The foot of a welded column stands on a flat steel ballast plate, and the gap between them varies from 1 to 8 mm from one frame to the next; this piece fills it, so that the column's head comes to its set height within 0.5 mm. The foot is 176 mm long and 220 mm wide with 15 mm corners, and four M10 screws pass through it, 22 mm from its front edge at 70 mm either side of the middle line, and 107 mm from that edge at 92 mm either side. The ballast plate ends 128 mm behind the foot's front edge, so the foot's last 48 mm overhang it. It carries the screws' clamping force and an overturning moment of 200 N m, stays dry under a cover, and is needed 200 times a year.

The gap is known only once a frame has been measured, so the piece must be easy to make in several thicknesses. It is a flat plate cut by laser from S235 sheet, 4 mm as a rule, and otherwise any whole millimetre from 1 to 8. Steps of 1 mm leave an error of up to 0.5 mm, but hot-rolled sheet itself strays by up to about 0.3 mm, so one plate alone can leave the head 0.8 mm out, 0.3 mm too much. The plate must therefore be picked by its measured thickness, just under the gap, and 0.5 mm sheets cut to the same outline must be added, up to three of them, until no more than 0.5 mm is left.

Its outline and its four 11 mm holes repeat those of the foot. Washers at the screws would also set the height, but they would leave the foot hollow between them, and it could flex under the column. With contact over the 128 mm that lie on the ballast, 200 N m adds only about 0.33 MPa at the edge (200,000 / (220 x 128² / 6)). The laser needs no tool for this, and zinc plating keeps rust out of the joint.

The model, in OpenSCAD:

```openscad
// Shim plate. Its front edge is at x = 56, the middle line at y = 0 and its underside at z = 0.

$fn = 96;

eps = 0.01;

tie_bolt_clear = 11;  // M10

foot_plate_x = [56, 232];
foot_plate_w = 220;
foot_plate_r = 15;
foot_plate_bolts = [[78, -70], [78, 70], [163, -92], [163, 92]];

shim = 4;  // under the foot plate: picked from 1 to 8 in steps of 1, it takes up the scatter of plates and column

module holes(d, places) {
    for (p = places)
        translate(p)
            circle(d = d);
}

module foot_outline() {
    difference() {
        translate([foot_plate_x[0], -foot_plate_w / 2])
            offset(r = foot_plate_r)
                offset(delta = -foot_plate_r)
                    square([foot_plate_x[1] - foot_plate_x[0], foot_plate_w]);
        holes(tie_bolt_clear, foot_plate_bolts);
    }
}

module make_shim() {
    linear_extrude(height = shim)
        foot_outline();
}

make_shim();
```
